The core of a servo motor's rotor is stacked from these sheets, 51 mm long in all, and carries two rows of ten magnets, each row half the length. The shaft's seat is 14.04 mm, with a keyway 3 mm wide whose floor lies 6 mm from the axis, the datum; each magnet has an inner radius of 11.7 mm and spans 31°. The second row must stand 3° round from the first, which smooths the torque. Peak torque is 3.82 N·m and top speed 5,000 rpm, and the flux in the core is nearly steady. Sheets for 5,000 motors are needed a year.

Steady flux causes little loss, so plain DC01 of 0.5 mm does, with a thin bonding varnish between sheets. Stamping also gives the ribs for nothing; on a solid core they would have to be milled.

Ten ribs, 0.8 mm wide and 0.5 mm high, stand between the magnets. The gap there is about 1.0 mm, so each magnet is placed by the core with 0.1 mm to spare. The ribs are turned 1.5° from symmetry about the tab. When the second pack is turned over, its row stands 3° from the first, so one die makes both.

The tab is 2.9 mm wide, sets the angle in the keyway and stays 0.1 mm off its floor. Bore and outline are cut in one stroke, so they run true. The bore is then shaved to 14 H7, because the press fit is only 0.04 mm and a punched edge would not hold it.

The part in build123d (millimetres):

```python
"""Rotor lamination. The ribs stand half of the rows' offset off the tab, so the second pack is the first turned over."""

from build123d import *

ROTOR_SHEET_T = 0.5
POLES, CORE_D, CORE_BORE, RIB_W, RIB_H = 10, 23.4, 14, 0.8, 0.5
CORE_KEYWAY_W, CORE_KEYWAY_FLOOR, TAB_PLAY = 3, 6, 0.1
ROW_OFFSET = 3


def core_bore(stock=0):
    """The rotor core's bore with its tab; stock is left all round for shaving."""
    with BuildSketch() as bore:
        Circle(CORE_BORE / 2 - stock)
        with Locations((0, CORE_BORE / 2)):
            RectangleRounded(CORE_KEYWAY_W - TAB_PLAY + 2 * stock, CORE_BORE - 2 * (CORE_KEYWAY_FLOOR + TAB_PLAY - stock), ROTOR_SHEET_T / 2 + stock, mode=Mode.SUBTRACT)
    return bore.sketch


with BuildPart() as lamination:
    with BuildSketch():
        Circle(CORE_D / 2)
        with PolarLocations(CORE_D / 2, POLES, 180 / POLES - ROW_OFFSET / 2):
            Rectangle(2 * RIB_H, RIB_W)
        add(core_bore(), mode=Mode.SUBTRACT)
    extrude(amount=ROTOR_SHEET_T)

result = lamination.part
```
